Each leg of a traditional side table ends in a shoe that protects the wood and finishes the leg. Heights run from the shoe's underside.

- The leg's shoulder, 19.5 mm square, rests on the shoe at 50 mm.
- Below the shoulder the leg has a tip, 15.1 mm square narrowing to 12.75 mm over 47 mm, on the same centre.
- A stick-on glide, 14 mm across, goes under the shoe last and needs a flat face.
- The shoe may stand out from the leg by up to 3 mm a side.
- It carries 150 N down and 60 N sideways at the floor, and gets kicked and mopped around.
- It must look polished and suit a table in the Georgian manner.
- Four per table, 1,200 a year.

A polished, tapered square cup with a raised rim suits investment casting in brass (CC754S): one piece, with no seam to hide.

The outside goes from 19 mm square at the top to 16.5 mm at the foot. The pocket follows the same taper from 15.5 mm, so the wall is 1.75 mm all the way down and the core draws out. The pocket leaves 0.2 mm a side for glue. It is 48 mm deep, 1 mm more than the tip, so the leg's shoulder seats on the brass.

The rim is 22 mm square and 2.5 mm high. It stands 1.25 mm proud of the wood and carries the whole shoulder, which is wider than the cup below.

A closed cup would trap air and glue under the tip, so a 5 mm vent goes through the 2 mm floor; the glide covers it later. The foot's edges are rounded by 0.8 mm, which still leaves a flat wide enough for the glide.

CAD program (CadQuery, mm):

```python
"""Ferrule."""

import cadquery as cq

FERRULE_H, FERRULE_TOP, FERRULE_FOOT, FERRULE_R = 50, 19, 16.5, 1.5
RIM, RIM_H, RIM_R = 22, 2.5, 1
FOOT_R, FERRULE_TAPER = 0.8, (FERRULE_TOP - FERRULE_FOOT) / FERRULE_H
CUP, CUP_R, CUP_DEPTH, FLOOR_R, VENT_D = 15.5, 0.6, 48, 0.5, 5  # it tapers like the outside; air and glue leave by the vent


def rounded_square(size, radius, z):
    """A square with rounded corners at height z."""
    sketch = cq.Sketch().rect(size, size).vertices().fillet(radius).reset()
    return sketch.moved(cq.Location(cq.Vector(0, 0, z)))


def ferrule_cup():
    """The room inside a ferrule."""
    cup = (
        cq.Workplane("XY")
        .placeSketch(
            rounded_square(CUP - CUP_DEPTH * FERRULE_TAPER, CUP_R, FERRULE_H - CUP_DEPTH),
            rounded_square(CUP, CUP_R, FERRULE_H),
        )
        .loft()
        .faces("<Z")
        .edges()
        .fillet(FLOOR_R)
    )
    vent = cq.Workplane("XY").circle(VENT_D / 2).extrude(FERRULE_H)
    return cup.union(vent)


ferrule = (
    cq.Workplane("XY")
    .placeSketch(
        rounded_square(FERRULE_FOOT, FERRULE_R, 0),
        rounded_square(FERRULE_TOP, FERRULE_R, FERRULE_H),
    )
    .loft()
    .faces("<Z")
    .edges()
    .fillet(FOOT_R)
)
rim = (
    cq.Workplane("XY", origin=(0, 0, FERRULE_H))
    .rect(RIM, RIM)
    .extrude(-RIM_H)
    .edges("|Z")
    .fillet(FERRULE_R)
    .faces("|Z")
    .edges()
    .fillet(RIM_R)
)

result = ferrule.union(rim).cut(ferrule_cup())
```
